- Carries a two-disc track sprocket on a gearmotor's shaft.
- Distances run outward from the end of the motor's boss, which stands still.
- Shaft: 6 mm, 5.4 over its flat; ends at 15.5; flat from 3.5 to the end.
- Inner disc: from 13.5 to 15.5, with a hexagon hole 12.2 across flats.
- Outer disc: from 43.5 to 45.5, with a 6 mm round hole; an M4 screw with an 8 mm washer comes from outside.
- Three standoffs between the discs leave a free radius of 8.5.
- With the track off, tools reach the shaft's fastening only from the side, before the inner disc.
- Jam load: 2.4 N m, with 90 N across the axis at 29.5.
- The sprocket's position along the shaft must repeat without measuring.
- 2,000 a year.

A 12 mm hexagon bar fits the inner disc's hole as it comes, so only the ends and the bore need turning. Brass C360 cuts cleanly and takes small threads well.

The bore is 6 mm H7 and 14.5 deep, with a flat floor that stops on the shaft's end. That fixes the sprocket's line and leaves 1 mm to the boss. Two M3 set screws, 4.5 and 9 mm from the coupler's inner end, bear on the shaft's flat and lie where a key can reach. At 2.4 N m each takes about 2,400 / 1.0 / 2 = 1,200 N at the edge of its 2 mm tip; this needs a test.

The far end is a shoulder with a 5.9 mm pilot for the outer disc. The pilot is 1.7 long, shorter than the 2 mm disc, so the washer clamps the disc and not the pilot. An M4 thread runs 9 mm deep. The hexagon's corners are chamfered there to enter the inner disc.

The model, in CadQuery:

```python
"""Coupler. Hexagon bar: the bore for the motor's 6 mm D-shaft at z = 0, two set screws on its flat, a pilot with an M4 thread at the far end.

z runs outward from the coupler's inner end, which lies 1 mm outward from the end of the motor's boss."""

from math import cos, radians, tan
import cadquery as cq

M3_D = 3
M4_D, M4_PITCH, M4_CORE = 4, 0.7, 3.3
DRILL_POINT = 118
RUN_OUT = 3  # pitches of drilled hole under a blind thread
MOUTH = 0.15  # countersink beyond a thread's diameter
CHAMFER = 0.4
DISC_T = 2
SPROCKET_SPACER = 28
DISC_Y = 113  # inner face of the inner disc; this and the other places in y count from the vehicle's middle
SPROCKET_OUT = DISC_Y + 2 * DISC_T + SPROCKET_SPACER
SHEET = 2
FRAME_WIDTH = 190
OUTSIDE_Y = FRAME_WIDTH / 2
INSIDE_Y = OUTSIDE_Y - SHEET
BOSS_LENGTH = 6.5
SHAFT_D = 6
SHAFT_LENGTH = 15.5
COUPLER_AF = 12
COUPLER_CHAMFER = 1
COUPLER_Y = INSIDE_Y + BOSS_LENGTH + 1
COUPLER_LENGTH = SPROCKET_OUT - DISC_T - COUPLER_Y
BORE_DEPTH = INSIDE_Y + BOSS_LENGTH + SHAFT_LENGTH - COUPLER_Y  # its floor stops on the shaft's end and sets the line of the track
PILOT_D, PILOT_PLAY, PILOT_LENGTH, PILOT_CHAMFER = 6, 0.1, 1.7, 0.3  # centres the outer sprocket disc
SET_SCREW_Z = (4.5, 9)
M4_DEPTH = 9


def hexagon_sketch(across_flats):
    """Two flats face +x and -x."""
    return cq.Workplane("XY").transformed(rotate=(0, 0, 30)).polygon(6, across_corners(across_flats))


def across_corners(across_flats):
    return across_flats / cos(radians(30))


def point_length(drill):
    return drill / 2 / tan(radians(DRILL_POINT / 2))


def tapped_hole(d, pitch, core, depth):
    """The room of a countersunk, tapped hole that runs down from z = 0 and ends in the drill's point."""
    r, core_r, drilled = d / 2, core / 2, depth + RUN_OUT * pitch
    return (
        cq.Workplane("XZ")
        .polyline([(0, 0), (0, -drilled - point_length(core)), (core_r, -drilled), (core_r, -depth), (r, -depth), (r, -MOUTH), (r + MOUTH, 0)])
        .close()
        .revolve(360, (0, 0, 0), (0, 1, 0))
    )


bar, thread = hexagon_sketch(COUPLER_AF), tapped_hole(M4_D, M4_PITCH, M4_CORE, M4_DEPTH)

# turned lead-in for the inner disc, and the outer disc's pilot
nose = across_corners(COUPLER_AF) / 2 - COUPLER_CHAMFER
lead_in = cq.Workplane(obj=cq.Solid.makeCone(nose + COUPLER_LENGTH, nose, COUPLER_LENGTH))
pilot = (
    cq.Workplane("XY", origin=(0, 0, COUPLER_LENGTH))
    .circle((PILOT_D - PILOT_PLAY) / 2)
    .extrude(PILOT_LENGTH)
    .faces(">Z")
    .edges()
    .chamfer(PILOT_CHAMFER)
)
set_screws = (
    cq.Workplane("YZ")
    .pushPoints([(0, z) for z in SET_SCREW_Z])
    .circle(M3_D / 2)
    .extrude(-COUPLER_AF / 2)
)

coupler = (
    bar.extrude(COUPLER_LENGTH)
    .intersect(lead_in)
    .union(pilot)
    .faces("<Z")
    .workplane(origin=(0, 0, 0))
    .cskHole(SHAFT_D, SHAFT_D + 2 * CHAMFER, 90, depth=BORE_DEPTH)
    .cut(thread.translate((0, 0, COUPLER_LENGTH + PILOT_LENGTH)))
    .cut(set_screws)
)

result = coupler
```
